Needed 300 times a year, this link joins the shoulder of a desktop robot arm to its first elbow. With x along the link from the shoulder axis, the shoulder drive's two 19.2 mm discs have their outer faces 18.4 mm each side of centre, M3 threads on a 14 mm circle and, on the right one, a screw head 1.65 mm proud in the middle, and the link slides onto them from ahead; the elbow drive, 24.7 mm deep and 32 across, or 35 over the raised middles, 14 mm wide, of its two screw faces, has its axis at x = 93 and its tail at 58, with M2 holes 10.25 mm above and below centre at x = 64 on the right and 60.25 on the left, and the next link sweeps 17.5 mm from that axis. A cover on each side starts 22 mm from centre, with 5.2 mm seats 27.8 mm out at x = 13.5 and 61.5 and tabs at x = 24 and 49, a flat 4 x 1.3 mm lead runs under the left one, and either drive can stall at 2.9 N m.

The load is bending in the plane of the link, so I print it lying in PLA, with the layers along the cheeks. Each cheek is 3.6 mm thick and 23 high beside the disc. If one takes all 2.9 N m, it has 2900 / (3.6 x 23² / 6) = 9 MPa.

The cheeks have no gap to the discs. A 0.6 mm lead-in lets them spring over, and a groove 1.8 mm deep passes the centre screw's head. They end 4 mm past the axis and take three screws each.

At the other end the drive slides tail first into a pocket that ends at x = 74, short of the next link's sweep. Small ribs in it crush to centre the case.

Between the two, a window leaves two bars of 3.6 x 44 mm, which saves mass and printing. Posts of 5 mm and edge notches locate the covers, and a hook at x = 13.5 keeps the lead in its lane.

CAD program (CadQuery, mm):

```python
"""Upper arm."""

import math
import cadquery as cq

SIDES = (1, -1)
UPPER_ARM_L = 93
SERVO_TAIL, SERVO_W = 35, 24.7
SERVO_FACE, SERVO_STEP, SERVO_RIB = 16, 14.5, 17.5  # half heights: screw faces, output end, raised middle
SERVO_RIB_W = 14
SERVO_HOLE_Y = 10.25
SERVO_HOLE_DRIVE = 29
SERVO_HOLE_BACK = 32.75
DISC_Z = 18.4
DISC_CIRCLE = 14
M3_CLEAR = 3.2
M3_BORE = 6.2
M2_CLEAR = 2.4
M2_BORE = 4.4
M2_PILOT = 1.6
SERVO_SEAT = 18  # where the servo screws' heads bear
FIT, ROOM, LEAD_IN = 0.2, 0.2, 0.6  # a side in the servo pockets; round what mustn't touch; at mouths
POCKET_Y, POCKET_Z, MOUTH_Z = SERVO_W / 2 + FIT, SERVO_FACE + FIT, 14.2
CRUSH_FOOT, CRUSH_Z = 1, 12  # pointed crush ribs on a pocket's sides, one FIT high, that take up the printer's scatter
LAND_FOOT, LAND_TOP = 2, 1.2  # flat lands, one FIT high, that the servo screws clamp
LINK_Y, LINK_Z = 22, 15.6  # half width and half depth
BRIDGE_X, BRIDGE_Z, BRIDGE_FULL = 17.5, 11, 21
CHEEK = [(-4, 10.5), (-3, 11.5), (12, 11.5), (BRIDGE_FULL, LINK_Z)]
GROOVE_DEPTH = 1.8  # for the disc's centre screw
POST_D, POST_Y, POST_PILOT, POST_EDGE = 5, 27.8, 7.8, 0.3
CLIP_L, CLIP_T, CLIP_W, CLIP_SLOT = 4, 1.4, 4.8, 1.5  # a hook that keeps a bus lead in its lane, and that the cover shuts
UPPER_POSTS = (13.5, 61.5)
TABS_X, TAB_W, TAB_L, TAB_T = (24, 49), 4, 2.5, 1.2
UPPER_SIDE = [(BRIDGE_X, BRIDGE_Z), (BRIDGE_FULL, LINK_Z), (58, LINK_Z), (74, MOUTH_Z)]
UPPER_WINDOW = (23, 54, 12)  # from, to, half depth
LANE_Z = 6.1


def both_sides(half):
    """An outline that is symmetric about its first axis."""
    return [*half, *((u, -v) for u, v in reversed(half))]


def polar(radius, degrees):
    return radius * math.cos(math.radians(degrees)), radius * math.sin(math.radians(degrees))


FORK_HOLES = [polar(DISC_CIRCLE / 2, a) for a in (0, 90, 270)]
SERVO_3 = cq.Plane(origin=(UPPER_ARM_L, 0, 0), xDir=(-1, 0, 0), normal=(0, -1, 0))
# The plane across the servo and along its output, with its normal toward the tail.
ATHWART = cq.Plane(origin=(UPPER_ARM_L, 0, 0), xDir=(0, 0, -1), normal=(-1, 0, 0))


def servo_screw_holes(body, way, x):
    spots = [(x, s * SERVO_HOLE_Y) for s in SIDES]
    for d, start, end in ((M2_CLEAR, SERVO_STEP, SERVO_SEAT), (M2_BORE, SERVO_SEAT, 40)):
        body = body.cut(
            cq.Workplane(SERVO_3).workplane(offset=way * start)
            .pushPoints(spots).circle(d / 2).extrude(way * (end - start))
        )
    return body


def servo_pocket(body):
    """A 25.1 x 32.4 pocket for the 24.7 x 32 case: four crush ribs centre its sides, and four lands lie under the screws in its faces.
    A channel takes the raised middle of each face."""
    rib = [(-CRUSH_FOOT / 2, 0), (0, FIT), (CRUSH_FOOT / 2, 0)]
    land = [(-LAND_FOOT / 2, 0), (-LAND_TOP / 2, FIT), (LAND_TOP / 2, FIT), (LAND_FOOT / 2, 0)]
    quarter = [
        *((POCKET_Y - h, CRUSH_Z + u) for u, h in rib),
        (POCKET_Y, POCKET_Z),
        *((SERVO_HOLE_Y - u, POCKET_Z - h) for u, h in land),
    ]
    outline = both_sides([*quarter, *((-y, z) for y, z in reversed(quarter))])
    pocket = cq.Workplane(ATHWART).polyline(outline).close().extrude(SERVO_TAIL)
    channel = (
        cq.Workplane(ATHWART)
        .rect(SERVO_RIB_W + 2 * ROOM, 2 * (SERVO_RIB + ROOM))
        .extrude(SERVO_TAIL)
    )
    return body.cut(pocket).cut(channel)


def pocket_mouth(body, x):
    """A lead-in round the pocket and onto its ribs, where it opens at x."""
    mouth = (
        cq.Workplane(ATHWART).workplane(offset=x)
        .rect(2 * (POCKET_Y + LEAD_IN), 2 * (POCKET_Z + LEAD_IN))
        .workplane(offset=LEAD_IN + 2 * FIT)
        .rect(2 * (POCKET_Y - 2 * FIT), 2 * (POCKET_Z - 2 * FIT))
        .loft(ruled=True)
    )
    return body.cut(mouth)


def tail_socket(body, mouth):
    """Takes a servo tail first, up to a stop, with two screws in each face."""
    body = pocket_mouth(servo_pocket(body), mouth)
    body = servo_screw_holes(body, 1, SERVO_HOLE_DRIVE)
    return servo_screw_holes(body, -1, SERVO_HOLE_BACK)


def fork():
    """Two cheeks that spring over a servo's discs and take three screws each."""
    tip = CHEEK[0][0]
    groove_y = DISC_Z + GROOVE_DEPTH
    cheek = (
        cq.Workplane("XZ", origin=(0, -DISC_Z, 0))
        .polyline(both_sides(CHEEK)).close()
        .extrude(LINK_Y - DISC_Z)
    )
    lead_in = (
        cq.Workplane("XY")
        .polyline([(tip, -DISC_Z), (tip + LEAD_IN, -DISC_Z), (tip, -DISC_Z - LEAD_IN)]).close()
        .extrude(LINK_Z, both=True)
    )
    cheek = cheek.cut(lead_in)
    return (
        cheek.union(cheek.mirror("XZ"))
        .cut(cq.Workplane("XZ").pushPoints(FORK_HOLES).circle(M3_CLEAR / 2).extrude(LINK_Y, both=True))
        .cut(cq.Workplane("XZ").circle(M3_BORE / 2).extrude(groove_y, both=True))
        .cut(cq.Workplane("XY", origin=(tip / 2, 0, 0)).box(-tip, 2 * groove_y, M3_BORE))
    )


def posts(body, spots):
    """Posts that locate a cover on each side and take its screws."""
    post = (
        cq.Workplane("XZ", origin=(0, -LINK_Y, 0))
        .pushPoints(spots).circle(POST_D / 2).extrude(POST_Y - LINK_Y)
        .faces("<Y").edges().chamfer(POST_EDGE)
    )
    pilot = (
        cq.Workplane("XZ", origin=(0, -POST_Y, 0))
        .pushPoints(spots).circle(M2_PILOT / 2).extrude(-POST_PILOT)
    )
    return (
        body.union(post).union(post.mirror("XZ"))
        .cut(pilot).cut(pilot.mirror("XZ"))
    )


def lead_clip(foot):
    """A finger that keeps a flat lead on the wall at foot; the lead is laid in sideways."""
    half, top = CLIP_W / 2, CLIP_SLOT + CLIP_T
    finger = [
        (-half - CLIP_T, 0), (-half, 0), (-half, CLIP_SLOT), (half, CLIP_SLOT),
        (half + LEAD_IN, CLIP_SLOT + LEAD_IN), (half + LEAD_IN, top), (-half - CLIP_T, top),
    ]
    return (
        cq.Workplane(cq.Plane(origin=foot, xDir=(0, 0, -1), normal=(1, 0, 0)))
        .polyline(finger).close()
        .extrude(CLIP_L / 2, both=True)
    )


def window(x0, x1, z, corner=3):
    return both_sides([(x0, z - corner), (x0 + corner, z), (x1 - corner, z), (x1, z - corner)])


def tabs(gap):
    """The notches in the link for the tabs on both skirts of an upper arm cover."""
    length, depth = TAB_L + gap, TAB_T + gap
    spots = [
        (x, s * (LINK_Y - length / 2), t * (LINK_Z - depth / 2))
        for x in TABS_X for s in SIDES for t in SIDES
    ]
    return cq.Workplane("XY").pushPoints(spots).box(TAB_W + 2 * gap, length, depth)


arm = (
    cq.Workplane("XZ")
    .polyline(both_sides(UPPER_SIDE)).close()
    .extrude(LINK_Y, both=True)
    .union(fork())
    .cut(cq.Workplane("XZ").polyline(window(*UPPER_WINDOW)).close().extrude(LINK_Y, both=True))
)
arm = tail_socket(arm, UPPER_ARM_L - UPPER_SIDE[-1][0])
arm = posts(arm, [(x, 0) for x in UPPER_POSTS])
arm = arm.union(lead_clip((UPPER_POSTS[0], LINK_Y, -LANE_Z)))
arm = arm.cut(tabs(ROOM))

result = arm
```
